- Forms the front and both side walls of a wood stove's firebox; 2,000 a year.
- Datum: x from the centre, y back from the front's outer face, z up from the side walls' lower edge.
- The side walls' inner faces are 644 mm apart. A back plate stands between them at y 550 to 555. The top plate lies on them at z 505. All are welded, and the joints must be airtight.
- Logs go in through the front: at least 450 wide by 240 high, clear.
- A duct behind the front reaches up to z 94. Another starts at z 347 and must blow forward through the top 20 mm or more of the opening.
- The door's rope presses on the front in a 15 mm band, 520 by 373 outside, centred at z 250.
- The door's latch swings out through the opening, reaching x 243.8 between z 254 and 315.
- An ash shelf is held by four M5 screws at x ±76 and ±203, z -4.
- Fire inside, behind brick on the sides.

Every joint must be airtight, so I make front and sides from one sheet. Bending a U saves two full-height corner seams. It is 5 mm mild steel, laser cut and bent with a 6.25 mm inside radius, then painted after welding.

The opening is 483 by 275 mm from z 96 to 371. That starts just above the lower duct and leaves 24 mm for the upper duct's air. Its edge at x 241.5 would foul the latch, so a notch 7 mm deep and 90 high gives 4.7 mm of clearance. Widening the whole opening would take rope seat along its full height. The notch runs 3.5 mm under the rope band, which still seals on more than 10 mm there.

A skirt 444 wide hangs 14 mm below the front and carries the shelf's tapped holes. The sides run 13 mm past the back plate, which gives a land for an outside fillet weld. Their rear corners are notched 12 mm high.

The part in CadQuery (millimetres):

```python
"""Shell. Front and sides in one piece."""

import cadquery as cq

T_BODY = 5
BEND_RATIO = 1.25  # inside radius of every bend, in thicknesses
M5 = 5
BODY_W, BODY_D, BODY_Z, BODY_H = 654, 568, 334, 505
BACK_Y = 550
REAR_NOTCH = 12
SKIRT_W, SKIRT_Z = 444, 320  # carries the shelf
OPENING_W, OPENING_H, OPENING_Z = 483, 275, 430
LATCH_NOTCH_W, LATCH_NOTCH_H = 7, 90
SHELF_BOLTS, SHELF_BOLT_Z = (-203, -76, 76, 203), 330
HANDLE_Z = 620
STANDING = (True, False)


def outer_r(t):
    return (BEND_RATIO + 1) * t


def channel(t, width, depth, height):
    """A bent U: its back on the x axis, its legs toward +y."""
    outside = (
        cq.Workplane("XY")
        .rect(width, depth, centered=STANDING)
        .extrude(height)
        .edges("|Z and <Y")
        .fillet(outer_r(t))
    )
    inside = (
        cq.Workplane("XY", origin=(0, t, 0))
        .rect(width - 2 * t, depth, centered=STANDING)
        .extrude(height)
        .edges("|Z and <Y")
        .fillet(BEND_RATIO * t)
    )
    return outside.cut(inside)


skirt = (
    cq.Workplane("XY")
    .rect(SKIRT_W, T_BODY, centered=STANDING)
    .extrude(-(BODY_Z - SKIRT_Z))
)

front = cq.Workplane("XZ", origin=(0, 0, -BODY_Z))
opening = (
    front.center(0, OPENING_Z)
    .rect(OPENING_W, OPENING_H, centered=STANDING)
    .extrude(-T_BODY)
    .edges("|Y")
    .fillet(T_BODY)
)
latch_notch = (
    front.center(OPENING_W / 2, HANDLE_Z)
    .rect(2 * LATCH_NOTCH_W, LATCH_NOTCH_H)
    .extrude(-T_BODY)
    .edges("|Y")
    .fillet(2)
)
shelf_bolts = (
    front.pushPoints([(x, SHELF_BOLT_Z) for x in SHELF_BOLTS])
    .circle(M5 / 2)
    .extrude(-T_BODY)
)

rear_notches = (
    cq.Workplane("YZ", origin=(-BODY_W, 0, 0))
    .pushPoints([(BODY_D, 0), (BODY_D, BODY_H)])
    .rect(2 * (BODY_D - BACK_Y - T_BODY), 2 * REAR_NOTCH)
    .extrude(2 * BODY_W)
    .edges("|X")
    .fillet(3)
)

result = (
    channel(T_BODY, BODY_W, BODY_D, BODY_H)
    .union(skirt)
    .cut(opening)
    .cut(latch_notch)
    .cut(shelf_bolts)
    .cut(rear_notches)
)
```
